Two level plates, 37 mm apart, clamp three servos to form the pelvis of an 800 mm humanoid robot. Design the plate. Datum: its centre, x sideways, y to the rear.

- The servos' output axes are at x = -40, 0 and 40 on y = 0. Each is held by two M2 screws at 7 mm either side of its axis, y = 27.
- A flanged bearing bush with a 25.06 mm seat is pressed in round each driven output: the middle one in the upper plate, the outer two in the lower.
- A band of 122.4 mm inside diameter wraps the front of both plates. Its posts take 2.2 mm tapping screws at (±36, -44).
- A strap 30 mm wide must pass through the lower plate behind the servos, to tie the robot to a stool.
- Each servo stalls at 4.1 N m. The upper body tilts the middle bush with up to 4 N m.
- Two a year, used indoors.

Upper and lower plates need different bushes but share every other position, so one pattern serves both: three 25 mm bores, and those without a bush stay empty.

It is flat and one-off, so it is laser cut from 2 mm 5052-H32 aluminium. The bores are left small and reamed, because the 0.06 mm press fit of the bushes needs a truer hole than a laser leaves.

The 122 mm disc leaves 0.2 mm to the band. Between bores stand 15 mm of metal, and 8.5 mm outside the outer ones. If one plate's two screws, 14 mm apart, took a servo's whole stall torque, each would carry 4,100 / 14 = 293 N, or 73 MPa on the edge of its hole.

The strap's window is 36 x 14 mm with 6 mm corners, centred at y = 46; at least 6 mm of rim remains behind it. A 28 mm port lies in front of the middle bore.

The part in FreeCAD (millimetres):

```python
"""Pelvis disc. Above and below the waist servo and the two hip yaw servos. A strap through the rear window ties it to the stool's post."""

import FreeCAD as App
import Part
from FreeCAD import Vector

SHEET = 2
M2_HOLE = 2.2
TAPPING_HOLE = 2.4
PAD_AT = 27
PAD_PITCH = 14
PAD_HOLES = [(-PAD_AT, side * PAD_PITCH / 2) for side in (1, -1)]
HIP_X = 40
BUSH_SEAT = 25
DISC_R = 61
BAND_POSTS = [(x, -44) for x in (-36, 36)]
DISC_PORT, DISC_PORT_D, DISC_WINDOW = (0, -36), 28, ((0, 46), 36, 14, 6)


def holes(points, d):
    return [Part.makeCylinder(d / 2, SHEET, Vector(x, y, 0)) for x, y in points]


def window(at, width, height, corner):
    x, y = at
    box = Part.makeBox(width, height, SHEET, Vector(x - width / 2, y - height / 2, 0))
    uprights = [e for e in box.Edges if e.BoundBox.ZLength > SHEET / 2]
    return box.makeFillet(corner, uprights)


def servo_seat(x, y):
    """Holes for a servo's two mounting pads, its case toward +y."""
    return holes([(x + across, y - along) for along, across in PAD_HOLES], M2_HOLE)


cuts = []
for x in (-HIP_X, 0, HIP_X):
    cuts += holes([(x, 0)], BUSH_SEAT)
    cuts += servo_seat(x, 0)
cuts += holes(BAND_POSTS, TAPPING_HOLE)
cuts += holes([DISC_PORT], DISC_PORT_D)
cuts.append(window(*DISC_WINDOW))

disc = Part.makeCylinder(DISC_R, SHEET).cut(cuts)

result = disc
Part.show(result)
```
